A carriage clamps itself to running plastic pipe while a saw cuts it. This fixed jaw carries the pipe; a moving jaw presses from above. Positions are from the pipe's axis and the carriage's upright wall.

- Pipe: up to 251.5 mm outside, slightly oval, not quite central.
- Load: 3016 N of clamping and 100 kg of pipe, 4000 N together.
- Wall: M12 threads at ±130 mm, 97 mm down; 10 mm dowel holes at ±86 mm, 136 mm down.
- Guide columns: two, upright, 30 mm thick, at ±162 mm, 48 mm from the wall, with M12 threads in their feet. Each pulls upward with half the clamping force.
- Shells for smaller pipe: a flange 292 mm across lies 90 mm from the wall, with three M8 screws at a radius of 136 mm, 30°, 90° and 150° round the lower half.
- The carriage starts and stops at every cut.
- 120 a year.

This jaw is a cradle, a wall bracket and the foot of two columns in one. Milled from solid, most of the block would become chips; 120 a year pay for a sand pattern but not for a die. A356 casts well and keeps the moving carriage light.

The bore is 251.6 mm, 0.1 over the largest pipe. From 15° below the axis its flanks run out straight, to about 256 mm at the joint, so an oval pipe does not wedge. The joint lies 8 mm below the axis, so the jaws grip before they meet. Bevels of 30° at both ends lead the pipe in.

The ring is 90 mm long for the shells' flange; the ears are 75 mm. Each column sits 60 mm deep, and its screw pulls it onto a 27 mm floor. Cored hollows in the ears' backs avoid thick lumps that would shrink unevenly, and 1° of draft frees the pattern. Bore, joint, back, holes and the ring's front face, where the shells' flange lies, are machined, and two dowels fix the position.

The model, in FreeCAD:

```python
"""Lower jaw, drawn upside down: y runs down from the pipe's axis, z outward from the wall."""

from math import cos, radians, sin, sqrt, tan

import FreeCAD as App
import Part
from FreeCAD import Vector

WALL_T = 10
JAW_JOINT = 8
JAW_BORE, JAW_FLARE, JAW_BEVEL, JAW_BEVEL_ANGLE = 251.6, 15, 6, 30  # ISO 4427 pipe is up to 251.5; the flanks run out straight from 15 degrees
JAW_W, JAW_T, JAW_EAR, JAW_CROWN, JAW_FLAT, JAW_SHOULDER = 376, 75, 108, 150, 92, 138
JAW_RING_R, JAW_RING_T, JAW_RIB_V, JAW_RIB_W, JAW_RIB_SLOPE, INSERT_R = 149, 90, 58, 34, 6, 136
JAW_SCREWS = [(-130, -97), (130, -97)]
JAW_SPOT = 2
JAW_DRAFT = 1
JAW_DOWELS = [(-86, -136), (86, -136)]
DOWEL_D = 10
DOWEL_L = 20
JAW_HOLLOW, JAW_HOLLOW_H, JAW_WELLS, JAW_WELL_H = [(139, 22), (178, 22), (178, 83), (113, 83)], 27, [(131, 69), (96, 114)], 48  # cored into the back
COLUMN_D, COLUMN_U, CLAMP_OFF, COLUMN_FOOT, COLUMN_SPOT = 30, 162, 48, 68, 95
COLUMNS = [(s * COLUMN_U, CLAMP_OFF) for s in (-1, 1)]
METRIC = {4: (0.7, 4.5, 7, 3, 7, 3.2), 5: (0.8, 5.5, 8.5, 4, 8, 4.7), 6: (1, 6.6, 10, 5, 10, 5.2), 8: (1.25, 9, 13, 6, 13, 6.8),
          10: (1.5, 11, 16, 8, 16, 8.4), 12: (1.75, 13.5, 18, 10, 18, 10.8), 16: (2, 17.5, 24, 14, 24, 14.8),
          20: (2.5, 22, 30, 17, 30, 18), 24: (3, 26, 36, 19, 36, 21.5)}
CLEAR = {d: row[1] for d, row in METRIC.items()}
ORIGIN, X, Y, Z = Vector(0, 0, 0), Vector(1, 0, 0), Vector(0, 1, 0), Vector(0, 0, 1)
XY = App.Placement()
XZ = App.Placement(ORIGIN, App.Rotation(X, 90))


def polar(r, angle):
    return r * cos(radians(angle)), r * sin(radians(angle))


INSERT_SCREWS = [polar(INSERT_R, angle) for angle in (30, 90, 150)]


def drill(shape, d, z0, z1, at, on=XY):
    holes = [Part.makeCylinder(d / 2, z1 - z0, Vector(x, y, z0)).transformed(on.toMatrix()) for x, y in at]
    return shape.cut(holes)


def outline(points, z, grow=0):
    """A wire through (x, y) or (x, y, corner radius), counterclockwise, offset outwards by grow."""
    corners = [Vector(p[0], p[1], z) for p in points]
    ends, arcs = [], []
    for i, p in enumerate(points):
        a = (corners[i] - corners[i - 1]).normalize()
        b = (corners[(i + 1) % len(corners)] - corners[i]).normalize()
        turn, along = a.x * b.y - a.y * b.x, a.dot(b)
        corner = corners[i] + Vector(a.y + b.y, -a.x - b.x, 0) * (grow / (1 + along))
        if len(p) == 3:
            r = p[2] + grow if turn > 0 else p[2] - grow
            reach = r * abs(turn) / (1 + along)
            start, end = corner - a * reach, corner + b * reach
            middle = corner + (b - a).normalize() * (r / sqrt((1 + along) / 2) - r)
            arcs.append(Part.Arc(start, middle, end).toShape())
        else:
            start = end = corner
            arcs.append(None)
        ends.append((start, end))
    edges = []
    for i, arc in enumerate(arcs):
        edges.append(Part.LineSegment(ends[i - 1][1], ends[i][0]).toShape())
        if arc:
            edges.append(arc)
    return Part.Wire(edges)


def tapered(points, z0, z1, taper):
    """A prism that has its outline at z1 and widens down to z0."""
    grow = (z1 - z0) * tan(radians(taper))
    return Part.makeLoft([outline(points, z0, grow), outline(points, z1)], True, True)


def profile(points):
    """A face through (radius, z)."""
    corners = [Vector(r, 0, z) for r, z in points]
    return Part.Face(Part.makePolygon(corners + corners[:1]))


def turned(points, angle=360):
    """A profile of (radius, z), revolved about z."""
    return profile(points).revolve(ORIGIN, Z, angle)


def jaw_casting(back):
    side = [(JAW_W / 2, 0), (JAW_W / 2, JAW_EAR, 4), (JAW_SHOULDER, JAW_EAR, 6), (JAW_FLAT, JAW_CROWN, 6)]
    ears = side + [(-x, *rest) for x, *rest in side[::-1]]
    casting = turned([(0, back), (JAW_W, back), (JAW_W, JAW_T), (JAW_RING_R, JAW_T), (JAW_RING_R - 3, JAW_RING_T), (0, JAW_RING_T)])
    u, v = 140 / 2, (JAW_RIB_W - 6) / 2
    for s in (-1, 1):  # ribs fall from the ring to the ears
        rib = tapered([(-u, -v), (u, -v), (u, v), (-u, v)], -8, 0, 50)
        place = App.Placement(Vector(s * (JAW_W / 2 - 4), JAW_RIB_V, JAW_T), App.Rotation(Y, s * JAW_RIB_SLOPE))
        casting = casting.fuse(rib.transformed(place.toMatrix())).removeSplitter()
    # the foot of the ring, without the seam of the cone
    foot = [e for f in casting.Faces if isinstance(f.Surface, Part.Cone) for e in f.Edges
            if JAW_T - 1 < e.CenterOfMass.z < JAW_RING_T - 1 and not isinstance(e.Curve, Part.Line)]
    casting = casting.makeFillet(3, foot)
    return casting.common(tapered(ears, back, JAW_RING_T, JAW_DRAFT))


def round_top(shape, z, r):
    return shape.makeFillet(r, [e for e in shape.Edges if e.CenterOfMass.z > z - 0.01])


def jaw_core(back):
    """The hollows in the back of both ears."""
    hollow = tapered([(x, y, 8) for x, y in JAW_HOLLOW], back, JAW_HOLLOW_H, 2)
    core = round_top(hollow, JAW_HOLLOW_H, 4)
    depth = JAW_WELL_H - back
    for x, y in JAW_WELLS:
        well = Part.makeCone(9 + depth * tan(radians(2)), 9, depth, Vector(x, y, back))
        core = core.fuse(round_top(well, JAW_WELL_H, 4))
    core = core.removeSplitter()
    return [core, core.mirror(ORIGIN, X)]


def jaw_body(back):
    body = jaw_casting(back)
    for core in jaw_core(back):
        body = body.cut(core)
    body = body.cut(Part.makeBox(2 * JAW_W, JAW_W + JAW_JOINT, JAW_RING_T, Vector(-JAW_W, -JAW_W, 0)))
    seat, mouth = JAW_BORE / 2, JAW_BORE / 2 + JAW_BEVEL * tan(radians(JAW_BEVEL_ANGLE))
    section = [(0, back), (mouth, back), (seat, back + JAW_BEVEL), (seat, JAW_RING_T - JAW_BEVEL), (mouth, JAW_RING_T), (0, JAW_RING_T)]
    bore = turned(section, 180 - 2 * JAW_FLARE).rotated(ORIGIN, Z, JAW_FLARE)  # the bevels lead the pipe's end in
    for s in (-1, 1):  # the flare keeps an oval pipe from wedging
        flare = profile(section).extrude(Vector(0, -s * seat, 0))
        bore = bore.fuse(flare.rotated(ORIGIN, Z, 90 - s * (90 - JAW_FLARE)))
    body = body.cut(bore.removeSplitter())
    return drill(body, 8, JAW_RING_T - 18, JAW_RING_T, INSERT_SCREWS)  # for the flange of the largest reducing insert


screws = [(u, -v) for u, v in JAW_SCREWS]
jaw = jaw_body(0)
jaw = drill(jaw, DOWEL_D, 0, DOWEL_L - WALL_T + 3, [(u, -v) for u, v in JAW_DOWELS])
jaw = drill(jaw, CLEAR[12], 0, JAW_T, screws)
jaw = drill(jaw, 20, JAW_T - JAW_SPOT, JAW_RING_T, screws)
jaw = drill(jaw, COLUMN_D, -COLUMN_FOOT, 0, COLUMNS, XZ)
jaw = drill(jaw, CLEAR[12], -COLUMN_SPOT, 0, COLUMNS, XZ)
jaw = drill(jaw, 20, -JAW_EAR - 2, -COLUMN_SPOT, COLUMNS, XZ)

result = jaw.removeSplitter()
Part.show(result)
```
